Design the cover that closes each end of an air cylinder in a valve actuator; 20,000 are needed a year. It sits on a 56 mm square aluminium face with four M4 socket screws on a 63 mm circle at 45 degrees, and seals with a 49 x 2 mm O-ring around its own centre. One or two 3 mm air holes open through that face 23 mm from the centre, and air must pass from them into the cylinder. The cylinder's axis lies 2 mm off the cap's centre. At the end of its stroke the piston comes 1 mm past the face and must be stopped there, at up to 1,320 N; its rim is 40.2 mm outside and 30 mm inside, and a 22 mm boss reaches 9 mm further. Pressure is 10 bar at most, in damp rooms up to 70 °C. The cap may stand out 33 mm.

The O-ring's seat is 52.5 mm across, so 10 bar pushes with π/4 x 52.5² x 1 MPa = 2.2 kN, or 540 N a screw. I mould the cap in acetal, which needs no coating in the damp and comes out with its seal seat finished.

A domed shell of 3.2 mm carries the pressure, with eight 2.4 mm ribs running into a central hub. The same ribs stop the piston's rim 1 mm inside the face, then arch 11.5 mm deep to clear the boss. The hollow is 48 mm wide, so the air holes open into it.

Acetal creeps under a screw head. Each 6 mm deep screw hole therefore takes a pressed-in brass sleeve, and the screw clamps that. The O-ring's seat is 1.5 mm deep for 25% squeeze and 1% smaller than the ring, which stays put during assembly.

Slots core out the thick corners, the deep faces have draft, and the sprue enters in a central recess that hides its stub.

CAD program (FreeCAD, mm):

```python
"""End cap."""

import FreeCAD as App
import Part
from FreeCAD import Vector
from math import atan2, cos, pi, radians, sin, sqrt, tan

SIDE = 56
CORNER_ROUND = 1.5
SCREW_CIRCLE = 63
CAP_RING = (49, 2, 0.25)
CAP_H, CAP_FLANGE, CAP_R, CONE_R, CONE_ANGLE, CROWN_R, CROWN_ROUND = 25.5, 6, 35.4, 35.3, 37, 150, 4
CAP_DRAFT, POCKET_D, POCKET_ROUND = 1.5, 9.2, 1.5
SLEEVE_D = 5.6
SLEEVE_GRIP = 0.1
CAP_SEAT_D, CAP_SEAT = 52.5, (1 - CAP_RING[2]) * CAP_RING[1]  # 1% under the ring, which therefore stays in it
RECESS_D, RECESS_H, RECESS_RISE, GATE_D, BLEND, DIMPLE_D, DIMPLE_AT, DIMPLE_H = 14, 2.5, 1.4, 2.4, 0.8, 3, 16.5, 1.5
CAP_WALL, HOLLOW_D, CAP_RIBS, RIB_T, RIB_ROUND, RIB_HUB = 3.2, 48, 8, 2.4, 1, 14
STOP_R, STOP_DEPTH, ARCH_R, ARCH_H, ARCH_ROUND = 22.5, 1, 15.5, 11.5, 5  # the ribs stop the piston's rim and arch over its boss
CORE_L, CORE_W, CORE_AT, CORE_ANGLE, CORE_DEPTH = 6, 2, 28.3, 17, 11.5  # slots that core out the corners
DRAFT = 0.75
ORIGIN, Z = Vector(0, 0, 0), Vector(0, 0, 1)


def slope(angle):
    return tan(radians(angle))


def line(start, end):
    return Part.LineSegment(start, end).toShape()


def arc(start, middle, end):
    return Part.Arc(start, middle, end).toShape()


def polar(shape, radius, angle):
    """A copy of a shape, moved out along X and then turned about Z."""
    return shape.translated(Vector(radius, 0, 0)).rotated(ORIGIN, Z, angle)


def square(shape, circle):
    """Copies of a shape at four places at 45 degrees on a hole circle."""
    return [polar(shape, circle / 2, 45 + 90 * i) for i in range(4)]


def rounded_outline(corners):
    """A face in the XZ plane through corners (u, v) or (u, v, radius)."""
    points = [Vector(c[0], 0, c[1]) for c in corners]
    count = len(points)
    parts = []
    for i, corner in enumerate(corners):
        point = points[i]
        if len(corner) == 2:
            parts.append([point])
            continue
        radius = corner[2]
        back = (points[i - 1] - point).normalize()
        ahead = (points[(i + 1) % count] - point).normalize()
        half = back.getAngle(ahead) / 2
        inward = (back + ahead).normalize()
        parts.append([point + back * (radius / tan(half)),
                      point + inward * (radius / sin(half) - radius),
                      point + ahead * (radius / tan(half))])
    edges = []
    for i, part in enumerate(parts):
        if len(part) == 3:
            edges.append(arc(*part))
        edges.append(line(part[-1], parts[(i + 1) % count][0]))
    return Part.Face(Part.Wire(edges))


def turned(corners):
    """A round solid about Z from its half section (r, z) or (r, z, radius)."""
    return rounded_outline(corners).revolve(ORIGIN, Z, 360)


def tube(outer, inner, low, high):
    return turned([(inner / 2, low), (outer / 2, low), (outer / 2, high), (inner / 2, high)])


def under_crown(a, b, depth):
    """The upper point of the line r = a + b * z that lies so deep under the crown."""
    low = CAP_H - CROWN_R
    half = (a * b - low) / (1 + b * b)
    z = -half + sqrt(half ** 2 - (a * a + low * low - (CROWN_R - depth) ** 2) / (1 + b * b))
    return Vector(a + b * z, 0, z)


def dome(inset=0):
    """The cap's cone and crown, or the same shape so much further in."""
    angle = radians(CONE_ANGLE)
    foot_r = CONE_R + CAP_FLANGE * slope(CONE_ANGLE) - inset / cos(angle)
    radius = CROWN_ROUND - inset / 2
    centre = under_crown(foot_r - radius / cos(angle), -slope(CONE_ANGLE), inset + radius)
    crown_centre = Vector(0, 0, CAP_H - CROWN_R)
    out = Vector(cos(angle), 0, sin(angle))
    up = (centre - crown_centre).normalize()
    foot = Vector(foot_r, 0, 0)
    top = Vector(0, 0, CAP_H - inset)
    round_start = centre + out * radius
    round_end = centre + up * radius
    # The crown's centre is exactly on the axis, so that it turns into a true sphere about Z
    crown = Part.Circle(crown_centre, Vector(0, -1, 0), CROWN_R - inset)
    profile = Part.Wire([
        line(ORIGIN, foot),
        line(foot, round_start),
        arc(round_start, centre + (out + up).normalize() * radius, round_end),
        Part.ArcOfCircle(crown, crown.parameter(round_end), crown.parameter(top)).toShape(),
        line(top, ORIGIN),
    ])
    return Part.Face(profile).revolve(ORIGIN, Z, 360)


def cap_hollow():
    """The room in the cap. Its ribs run from the wall into a hub under the recess, and carry the crown."""
    under_recess = CAP_H - RECESS_H - CAP_WALL
    hub_bore = RIB_HUB / 2 - RIB_T
    low, high = RIB_T / 2, RIB_T / 2 + CAP_H * slope(DRAFT)
    section = Part.makePolygon([Vector(-SIDE / 2, y, z) for y, z in
                                ((-low, 0), (low, 0), (high, CAP_H), (-high, CAP_H), (-low, 0))])
    rib = Part.Face(section).extrude(Vector(SIDE, 0, 0))
    hollow = turned([(RIB_HUB / 2, 0), (HOLLOW_D / 2, 0), (HOLLOW_D / 2 - CAP_H * slope(DRAFT), CAP_H), (RECESS_D / 2 + 3 * CAP_WALL, CAP_H),
                     (RIB_HUB / 2 + under_recess * slope(DRAFT), under_recess, 2 * RIB_ROUND)])
    hollow = hollow.common(dome(CAP_WALL))
    hollow = hollow.cut([polar(rib, 0, i * 360 / CAP_RIBS) for i in range(CAP_RIBS // 2)])
    hollow = hollow.makeFillet(RIB_ROUND, [e for e in hollow.Edges if e.CenterOfMass.z > 1])
    # Under the ribs: room for the piston's rim and boss, and the hub's bore
    room = turned([(0, 0), (STOP_R, 0), (STOP_R, STOP_DEPTH), (ARCH_R, STOP_DEPTH, RIB_ROUND), (ARCH_R - 1, ARCH_H, ARCH_ROUND), (hub_bore, ARCH_H + 1),
                   (hub_bore - ARCH_H * slope(DRAFT), under_recess + RECESS_RISE / 2, 2 * RIB_ROUND), (0, under_recess + RECESS_RISE)])
    # The seam goes between two ribs, so that it splits no face
    return hollow.fuse(polar(room, 0, 180 / CAP_RIBS))


def flats_outline(inset, z):
    """The body's square with its corners cut by a circle and rounded, so much further in."""
    x = SIDE / 2 - CORNER_ROUND
    y = sqrt((CAP_R - CORNER_ROUND) ** 2 - x ** 2)
    radius = CORNER_ROUND - inset
    angle = atan2(y, x)
    first = [Vector(x + radius * cos(a), y + radius * sin(a), z) for a in (0, angle / 2, angle)]
    second = [Vector(p.y, p.x, z) for p in reversed(first)]
    middle = Vector((CAP_R - inset) * cos(pi / 4), (CAP_R - inset) * sin(pi / 4), z)
    points = [Vector(x + radius, -y, z)] + first + [middle] + second
    edges = []
    for i in range(4):
        turn = App.Rotation(Z, 90 * i)
        p = [turn.multVec(point) for point in points]
        edges += [line(p[0], p[1]), arc(p[1], p[2], p[3]), arc(p[3], p[4], p[5]), arc(p[5], p[6], p[7])]
    return Part.Wire(edges)


def slot_outline(inset, z):
    """A slot along Y, so much further in."""
    y = (CORE_L - CORE_W) / 2
    r = CORE_W / 2 - inset
    a, b, c, d = Vector(r, -y, z), Vector(r, y, z), Vector(-r, y, z), Vector(-r, -y, z)
    return Part.Wire([line(a, b), arc(b, Vector(0, y + r, z), c), line(c, d), arc(d, Vector(0, -y - r, z), a)])


floor = CAP_H - RECESS_H
cap = dome()
# Central recess, with a domed floor that bears the stub of the sprue
cap = cap.cut(turned([(0, floor + RECESS_RISE), (RECESS_D / 4, floor + RECESS_RISE, RECESS_D / 2), (RECESS_D / 2 - 0.3, floor - 0.3, BLEND),
                      (RECESS_D / 2, CAP_H), (0, CAP_H + 1)]))
rim = max((e for e in cap.Edges if e.BoundBox.ZLength < 0.1), key=lambda e: e.BoundBox.ZMax)
cap = cap.makeFillet(BLEND, [rim])
# The stub is as high as the blended rim
lean = 0.3 / (RECESS_H + 0.3)
gate_top = under_crown(RECESS_D / 2 - lean * CAP_H + BLEND * sqrt(1 + lean ** 2), lean, BLEND).z + BLEND
cap = cap.fuse(Part.makeCylinder(GATE_D / 2, gate_top - floor, Vector(0, 0, floor)))
# Screw pockets with a round floor and a blended rim, and the holes for the sleeves
pocket = turned([(0, CAP_FLANGE), (POCKET_D / 2, CAP_FLANGE, POCKET_ROUND), (POCKET_D / 2 + CAP_H * slope(CAP_DRAFT), CAP_H), (0, CAP_H)])
cap = cap.cut(square(pocket, SCREW_CIRCLE))
cap = cap.makeFillet(BLEND, [e for e in cap.Edges if isinstance(e.Curve, Part.BSplineCurve) and e.CenterOfMass.z < floor])
cap = cap.cut(square(Part.makeCylinder((SLEEVE_D - SLEEVE_GRIP) / 2, CAP_FLANGE), SCREW_CIRCLE))
# Flats that follow the body
cap = cap.common(Part.makeLoft([flats_outline(0, 0), flats_outline(CAP_H * slope(CAP_DRAFT), CAP_H)], True, True))
# The dimple marks the air holes' side
cap = cap.cut(Part.makeCylinder(DIMPLE_D / 2, DIMPLE_H, Vector(DIMPLE_AT, 0, CAP_H - DIMPLE_H)))
# Inside: hollow, cored corners, seat of the O-ring
cap = cap.cut(cap_hollow())
core = Part.makeLoft([slot_outline(0, 0), slot_outline(CORE_DEPTH * slope(DRAFT), CORE_DEPTH)], True, True)
cap = cap.cut([polar(core, CORE_AT, 45 + way * CORE_ANGLE + 90 * i) for way in (-1, 1) for i in range(4)])
cap = cap.cut(polar(tube(CAP_SEAT_D, HOLLOW_D - 0.5, 0, CAP_SEAT), 0, 180 / CAP_RIBS))

result = cap
Part.show(result)
```
